People fill a chiller's bath from a jug through an opening in its hood, and this part leads the liquid down and carries the lid. Measure from the centre of a 40.4 mm hole in the bath's 1.5 mm steel cover, upward from its top. The hood's opening is 166 x 135 mm, centred 27.5 mm behind the hole, with the hood's underside at 70.5 mm. The lid's folded edge, 164.5 x 133.5 mm outside, must rest at 63.5 mm. The lid's grip, 86 x 30 mm and centred 17 mm behind the hole, hangs down to 57.5 mm. A motor, 52 mm high, begins 49 mm behind the hole and is 42 mm wide. Insulation 8 mm thick covers the steel except for a 54 mm circle round the hole and two 15 mm circles at 70 mm to either side and 82 mm behind. Expect water-glycol down to -20 °C and a jug leaned on it with 20 N. 2,000 are needed a year.

Glycol, a sealed neck and a rectangular tray that becomes a round throat call for one moulding. Polypropylene resists the liquid; its toughness at -20 °C is to be tested at the neck.

The tray's rim is 173 x 142 mm and ends 0.8 mm under the hood, so spills at the lid land inside. A step at 63.5 mm carries the lid's edge. Below it the floor falls about 3 degrees to a bowl 65 mm across, then to a 34 mm throat. That shallow floor passes about 1 mm over the motor and about 1 mm under the lid's grip.

The neck has an M40 x 1.5 thread for a nut under the cover, and a shoulder 49.5 mm across that squeezes a 2 mm seal to 1.6.

The tray reaches far behind its neck, so two cross-shaped legs stand on the bare spots and take the jug's push. Their webs are 1.6 mm thick at the foot, but draft brings them to 2.6 mm where they meet the 3 mm floor, so sink marks will show in the tray. Before the mould is made, the webs must be thinned to 0.8 mm at the foot: they then reach 1.8 mm at the floor, 60% of its thickness, and 20 N on one leg presses its foot with only 1 MPa. Tray, bowl and legs have draft.

The model, in CadQuery:

```python
"""Funnel."""

import math

import cadquery as cq

HEIGHT = 475
SKIN = 1
SHEET = 1.5
LID_W = 166
LID_L = 135
LID_Y = 177.5
LID_RIM = 8
COVER_Z = 402
SEAL_ROOM = 1.6
COVER_TOP = COVER_Z + SHEET
FUNNEL_Y, FUNNEL_THREAD, FUNNEL_WALL, FUNNEL_GAP, FUNNEL_LEGS = 150, 40, 3, 0.8, [(-70, 232), (70, 232)]


def turned(outline):
    """A piece turned to its outline."""
    return (
        cq.Workplane("XZ")
        .polyline([(d / 2, z) for d, z in outline])
        .close()
        .revolve(360, (0, 0, 0), (0, 1, 0))
    )


def rounded(width, length, radius):
    """A rectangle with rounded corners."""
    return cq.Sketch().rect(width, length).vertices().fillet(radius)


def funnel_body(inset):
    """The funnel's outside, or with its wall as inset the room inside it; z is above the tank cover."""
    ledge, top = HEIGHT - LID_RIM - COVER_TOP - FUNNEL_WALL + inset, HEIGHT - SKIN - FUNNEL_GAP - COVER_TOP
    throat = [(0, -9), (FUNNEL_THREAD - 6.4, -9), (FUNNEL_THREAD - 6, SEAL_ROOM + 1.5), (45.4, 6), (65.2, 55.4), (300, 61.3), (300, top), (0, top)] if inset else \
        [(0, -9), (FUNNEL_THREAD, -9), (FUNNEL_THREAD, SEAL_ROOM), (49.5, SEAL_ROOM), (70, 52.5), (300, 58.3), (300, top), (0, top)]
    lower = (
        cq.Workplane("XY", origin=(0, LID_Y - FUNNEL_Y, ledge))
        .placeSketch(rounded(LID_W - 4 - 2 * inset, LID_L - 2 - 2 * inset, 10 - inset))
        .extrude(-ledge - 9, taper=1)
        .intersect(turned(throat))
    )
    upper = (
        cq.Workplane("XY", origin=(0, LID_Y - FUNNEL_Y, top))
        .placeSketch(rounded(LID_W + 7 - 2 * inset, LID_L + 7 - 2 * inset, 5 - inset))
        .extrude(ledge - top, taper=1)
    )
    return lower.union(upper)


funnel = funnel_body(0)
leg_height = HEIGHT - LID_RIM - COVER_TOP
flare = 2 * leg_height * math.tan(math.radians(0.5))
for width, length in ((13, 1.6), (1.6, 13)):  # cross-shaped legs prop the lid's ledge on the tank cover
    for x, y in FUNNEL_LEGS:
        leg = (
            cq.Workplane("XY", origin=(x, y - FUNNEL_Y, 0))
            .rect(width, length)
            .workplane(offset=leg_height)
            .rect(width + flare, length + flare)
            .loft(ruled=True)
        )
        funnel = funnel.union(leg)
funnel = funnel.cut(funnel_body(FUNNEL_WALL))

result = funnel
```
